Lower end piece for the coil-over dampers of a 1:6 buggy; the same piece serves all four. Put the origin at the centre of the arm's pivot, with x along the damper.

- Pivot: a 7 mm steel bush, 10.4 mm long, in a slot of that width. The slot leaves 7.5 mm on the tighter side of the centre.
- Damper rod: 4 mm, with an M4 thread 9 mm long that ends about 8 mm from the pivot's centre.
- Spring: 24 mm outside, 20 mm inside. Its end rests at x = 15.
- A bump rubber, 9 mm across, grips the rod and rests on this piece at x = 16.5.

At full bump a landing presses 390 N along x, mostly through the rubber. Oil, grit and water are normal. 8,000 a year.

Three things end here: rod, spring and bump rubber. One moulding takes them all, which at 8,000 a year saves a loose spring seat.

The eye is 12 mm across and 10 mm wide, so it swings in its slot with 0.2 mm each side. It is bored 7.2 to run on the bush. A 9 mm shank leads to a 24.6 mm disc under the spring, and a low 19.5 mm spigot keeps the spring central. The rubber rests on that spigot's flat end.

With the rod's hole taken out, the shank has about 51 mm², so 390 N gives under 8 MPa. PA6-GF30 carries that easily and stands the oil.

The mould splits along the shank, and a side core makes the rod's hole. The M4 thread is tapped afterwards in a jig, 10.5 mm deep, which leaves room beyond the rod's end.

CAD program (build123d, mm):

```python
"""Damper foot. Its shank points along x; the spring's seat is moulded on it."""

from math import radians, tan
from build123d import *

PITCH = {3: 0.5, 4: 0.7, 5: 0.8, 6: 1, 12: 1, 18: 1}
EYE_D = 12
EYE_WIDE = 10
EYE_REACH = 15
ROD_D = 4
ROD_GRIP = 8
SEAT = 2
EYE_BORE = 7.2
X = Vector(1, 0, 0)
SUBTRACT = Mode.SUBTRACT


def rounded(corners, closed=True):
    """Lines through corners, given as (point, radius), with an arc at each that has a radius."""
    ends = []
    for k, (corner, radius) in enumerate(corners):
        a, b = ((corners[j % len(corners)][0] - corner).normalized() for j in (k - 1, k + 1)) if radius else (X, X)
        leg = radius / tan(radians(a.get_angle(b)) / 2) if radius else 0
        ends.append((corner + a * leg, -a, corner + b * leg))
    edges = []
    for k, (start, way, end) in enumerate(ends):
        if k or closed:
            edges.append(Edge.make_line(ends[k - 1][2], start))
        if corners[k][1]:
            edges.append(Edge.make_tangent_arc(start, way, end))
    return Wire(edges)


def outline(corners):
    """A face through corners (x, y) or (x, y, radius)."""
    if sum(a[0] * b[1] - a[1] * b[0] for a, b in zip(corners, [*corners[1:], corners[0]])) < 0:
        corners = corners[::-1]
    return Face(rounded([(Vector(*c[:2]), c[2] if len(c) > 2 else 0) for c in corners]))


def rod(a, b, d, end_d=None, mode=Mode.ADD):
    a, b = Vector(a), Vector(b)
    plane, length = Plane(a, z_dir=b - a), (b - a).length
    add(Solid.make_cone(d / 2, end_d / 2, length, plane) if end_d else Solid.make_cylinder(d / 2, length, plane), mode=mode)


def hole(a, b, d, end_d=None):
    rod(a, b, d, end_d, SUBTRACT)


def tapped(at, way, d, depth):
    """A blind thread, with the drilled hole under it."""
    at, core = Vector(at), d - PITCH[d]
    hole(at, at + way * depth, d)
    hole(at, at + way * (depth + 2 * PITCH[d]), core)


def turned(profile, mode=Mode.ADD, at=Location()):
    """The corners (radius, z) revolved about z."""
    add(at * Solid.revolve(Plane.XZ * outline(profile), 360, Axis.Z), mode=mode)


def eye(bore, wide, shank_d, length):
    """An eye about y, with a shank along x."""
    rod((0, -wide / 2, 0), (0, wide / 2, 0), EYE_D)
    rod((2, 0, 0), (length, 0, 0), shank_d)
    hole((0, -wide, 0), (0, wide, 0), bore)


with BuildPart() as part:
    eye(EYE_BORE, EYE_WIDE, 9, EYE_REACH)
    turned([(0, EYE_REACH - SEAT - 1), (11.5, EYE_REACH - SEAT), (12.3, EYE_REACH - 1), (12.3, EYE_REACH), (9.8, EYE_REACH), (9.6, EYE_REACH + 1.5), (0, EYE_REACH + 1.5)], at=Rot(0, 90, 0))
    tapped((EYE_REACH + 1.5, 0, 0), -X, ROD_D, ROD_GRIP + 2.5)

result = part.part
```
